An aerosol can is pushed valve-down into a holder on a robot. It must lock by itself and come free with one thumb. Datum: can's axis, back of the valve cup's rim at z 0, mm.
- Rim 32.6 across, 1.5 edge rounding, with a 29 mm neck behind it. The can comes from above.
- The valve pushes the can up with 35 N.
- Holder: 64 across, with a slot from z −0.3 to 3.15, 46.6 wide, open towards +x and reaching back to x −26.5.
- Spring: 5 outside, 4 inside, along x at z −5, from x 24 outward. It gives 4 N when 11 long, 6 N when 8.8.
- A fixed 2.5 mm pin at (21, −14) can limit the stroke.
- Paint mist and dust; 60 a year.

A sliding plate with a round hole does it in one piece. The hole is 34 mm, so the 32.6 rim passes when the hole is centred. At rest the spring holds it 2.2 mm off centre. One edge then stands 14.8 mm from the axis and overlaps the rim by 1.5. That edge touches just where the rim's rounding begins and is still level, so the valve's thrust doesn't cam the plate open.

Above a 0.8 mm land the hole flares at 45° by 2.2 mm. The incoming rim meets this cone and pushes the plate aside.

The plate is 3 mm thick, to slide in the slot. At +x it ends in a tab 14 mm wide that hangs 9 mm down: the thumb presses outside, and a 3.4 mm peg holds the spring inside. A slot 4.7 long round the pin gives the 2.2 stroke and keeps the latch from flying out.

I sinter it flat in PA12, which slides dry and needs no tool.

The part in FreeCAD (millimetres):

```python
"""Latch. Springs in behind the rim of the valve cup and takes the valve's thrust. The can cams it aside on its way in; a thumb on the tab frees the can.

The part's z 0 is the back of the rim; CURL_Z, LATCH_Z, LATCH_SPRING_Z and the height of the pin's foot are measured from the ground."""

import math

import FreeCAD as App
import Part
from FreeCAD import Vector

CURL_Z = 89
CURL_H = 3.5
CUP_D = 64
LATCH_HOLE = 34
LATCH_HALF = 23
LATCH_T = 3
LATCH_TRAVEL = 2.2
LATCH_TAB, LATCH_PIN = (35, 7, 9), (21, -14, 84)  # the thumb tab's inner face, half width and drop; the stop pin's foot
LATCH_SPRING_Z = 87.5
CROSS_PIN = 2.5
GAP = 0.3
LATCH_Z = CURL_Z + CURL_H


def block(x0, x1, y0, y1, z0, z1):
    return Part.makeBox(x1 - x0, y1 - y0, z1 - z0, Vector(x0, y0, z0))


def turned(*outline):
    """Revolves an outline of (radius, z) about z."""
    points = [Vector(r, 0, z) for r, z in outline]
    face = Part.Face(Part.makePolygon(points + points[:1]))
    return face.revolve(Vector(0, 0, 0), Vector(0, 0, 1), 360)


(tab, half, drop), r, lead = LATCH_TAB, LATCH_HOLE / 2, LATCH_T - 0.8

corner = math.sqrt((CUP_D / 2) ** 2 - LATCH_HALF ** 2)
a, b = Vector(-1, LATCH_HALF, 0), Vector(-1, -LATCH_HALF, 0)
c, d = Vector(corner, -LATCH_HALF, 0), Vector(corner, LATCH_HALF, 0)
outline = Part.Wire([
    Part.Arc(a, Vector(-1 - LATCH_HALF, 0, 0), b).toShape(),
    Part.LineSegment(b, c).toShape(),
    Part.Arc(c, Vector(CUP_D / 2, 0, 0), d).toShape(),
    Part.LineSegment(d, a).toShape(),
])
latch = Part.Face(outline).extrude(Vector(0, 0, LATCH_T))
latch = latch.fuse(block(0, tab + LATCH_T, -half, half, 0, LATCH_T))

pin_x, pin_y = LATCH_PIN[0] + LATCH_TRAVEL / 2, LATCH_PIN[1]
slot_x, slot_y = (CROSS_PIN + LATCH_TRAVEL) / 2, CROSS_PIN / 2 + GAP
latch = latch.cut(block(pin_x - slot_x, pin_x + slot_x, pin_y - slot_y, pin_y + slot_y, 0, LATCH_T))

latch = latch.fuse(block(tab, tab + LATCH_T, -half, half, -drop, 0))
latch = latch.fuse(Part.makeCylinder(3.4 / 2, 3, Vector(tab, 0, LATCH_SPRING_Z - LATCH_Z), Vector(-1, 0, 0)))

hole = turned((0, 0), (r, 0), (r, LATCH_T - lead), (r + lead, LATCH_T), (0, LATCH_T))
latch = latch.cut(hole.translated(Vector(LATCH_TRAVEL, 0, 0)))

result = latch.removeSplitter()
Part.show(result)
```
